An equalizer crosses the lift arm of a car's window regulator, and this is its half on the glass side. From the joint's axis and the lift arm's front face, the 22 mm journal that it joins ends in a flat floor 7 mm behind; the lift arm's rear face, 2.5 mm behind, must be held from running off the journal; that arm's edges reach 5.5 mm behind; and a ball pin with a 6 mm tail sits at 160 mm, ball centre 17.5 mm behind and 8 mm from this half's face. The glass channel passes 13.5 mm behind, stall puts 455 N on the pin, 217 N of it square to the arm, the door is wet, and the yearly need is 100,000.

The arm has to lie 7 mm back to meet the journal's floor, and yet touch the lift arm 4.4 mm further forward. I press both levels from one 2.5 mm S355 sheet.

A ring bead round the joint rises to the lift arm's rear face and stops 0.1 mm short of it. Its rounded crest bears at a radius of about 15.5 mm, outside the journal, which limits how far the joint can rock. Inside the ring the sheet returns to the lower level and is welded to the journal's floor.

The rest stays flat at 7 mm, which clears the lift arm's edges by 1.5 mm and leaves 4 mm to the glass channel. A rib raised 3 mm runs toward the pin and stiffens the sheet out of plane. The outline tapers from 48 mm at the joint to 18 mm at the tip, as the bending moment falls. All walls slope at 50°, so one forming stage is enough before trimming, piercing and zinc plating.

CAD program (OpenSCAD, mm):

```openscad
// Rear half-arm. The joint's axis is the z axis, front is +z, and the lift arm's front face lies at z = -10.1 (CROSS_Z).

$fn = 96;

LINK = 160; // cross joint to the pivot and to each slider
FLOAT = 0.1;
BOSS_Z = -3.5;
// depths
ARM_T = 2.5;
PANEL_H = 3;
JOGGLE = 6.5;
WALL_SLOPE = 50;
PANEL_Z = BOSS_Z - FLOAT; // levels of the front faces
CROSS_Z = PANEL_Z - JOGGLE;
REAR_Z = CROSS_Z - PANEL_H - ARM_T - 1.5; // the rear half-arm and the lift arm's tip: nothing stands behind them but the glass sliders
RING_R = [9.3, 18];
// corners: x, y, radius
REAR_EDGE = [[167, 9, 6], [32, 16, 30], [10, 24, 23], [-24, 24, 23.5]];
REAR_RIB = [[147, 3.7, 3.4], [48, 8.5, 8]];
// holes: x, y, diameter
REAR_HOLES = [[74, 0, 6], [131, 0, 6]];
PIN_END = 6;
REAR_PIERCED = concat([[LINK, 0, PIN_END]], REAR_HOLES);

CREASE_STEPS = 8; // facets across each bend
EPS = 0.1;

function unit(v) = v / norm(v);

function mirrored(side) = concat(
    side,
    [for (i = [len(side) - 1 : -1 : 0]) [side[i][0], -side[i][1], side[i][2]]]
);

// The arc that rounds corner b between its neighbours a and c, moved outwards by grow.
function corner_arc(a, b, c, grow) =
    let (
        p = [b[0], b[1]],
        r = b[2],
        u = unit([a[0], a[1]] - p),
        v = unit([c[0], c[1]] - p),
        w = unit(u + v),
        half = acos(u * v) / 2,
        turn = 180 - 2 * half,
        side = cross(u, v) < 0 ? 1 : -1, // -1 at an inner corner
        centre = p + w * r / sin(half),
        middle = atan2(-w[1], -w[0]),
        steps = ceil(turn / 360 * max($fn, 8 * r))
    )
    [for (i = [0 : steps])
        let (angle = middle + side * turn * (i / steps - 0.5))
        centre + (r + side * grow) * [cos(angle), sin(angle)]];

// Outline through counterclockwise corners, each with its own radius.
function rounded(corners, grow = 0) =
    let (n = len(corners))
    [for (i = [0 : n - 1])
        each corner_arc(corners[(i + n - 1) % n], corners[i], corners[(i + 1) % n], grow)];

function wall_run(crest) = (crest - REAR_Z) / tan(WALL_SLOPE);

// Section of an embossed wall from foot to crest, as [distance outside the crest's outline, z].
function wall(crest, skin) =
    let (
        bend = tan(WALL_SLOPE / 2),
        foot_r = ARM_T + skin,
        crest_r = 2 * ARM_T - skin,
        foot_x = wall_run(crest) + ARM_T * bend,
        crest_x = -2 * ARM_T * bend
    )
    concat(
        [[foot_x, REAR_Z - skin - EPS]],
        // the hollow crease at the foot of the wall, then the crest
        [for (i = [0 : CREASE_STEPS])
            let (a = WALL_SLOPE * i / CREASE_STEPS)
            [foot_x - foot_r * sin(a), REAR_Z - skin + foot_r * (1 - cos(a))]],
        [for (i = [CREASE_STEPS : -1 : 0])
            let (a = WALL_SLOPE * i / CREASE_STEPS)
            [crest_x + crest_r * sin(a), crest - skin - crest_r * (1 - cos(a))]]
    );

module rib(skin) {
    section = wall(REAR_Z + PANEL_H, skin);
    corners = mirrored(REAR_RIB);
    n = len(rounded(corners));
    top = (len(section) - 1) * n;

    polyhedron(
        points = [for (s = section) for (p = rounded(corners, s[0])) [p[0], p[1], s[1]]],
        faces = concat(
            [[for (i = [0 : n - 1]) i]],
            [[for (i = [n - 1 : -1 : 0]) top + i]],
            [for (k = [0 : n : top - n]) for (i = [0 : n - 1])
                let (j = (i + 1) % n)
                each [[k + i, k + n + i, k + n + j], [k + i, k + n + j, k + j]]]
        ),
        convexity = 4
    );
}

module ring(skin) {
    crest = CROSS_Z - ARM_T - FLOAT; // the ring bead bears behind the lift arm
    section = wall(crest, skin);
    inner_r = RING_R[0] + wall_run(crest);

    rotate_extrude(convexity = 4)
        polygon(concat(
            [for (s = section) [RING_R[1] + s[0], s[1]]],
            [for (i = [len(section) - 1 : -1 : 0]) [inner_r - section[i][0], section[i][1]]]
        ));
}

module rear_relief(skin) {
    rib(skin);
    ring(skin);
}

module pierce(holes) {
    for (h = holes)
        translate([h[0], h[1], 0])
            cylinder(d = h[2], h = 60, center = true);
}

module arm() {
    difference() {
        union() {
            translate([0, 0, REAR_Z])
                mirror([0, 0, 1])
                    linear_extrude(height = ARM_T)
                        polygon(rounded(mirrored(REAR_EDGE)));
            rear_relief(0);
        }
        rear_relief(ARM_T);
        pierce(REAR_PIERCED);
    }
}

arm();
```
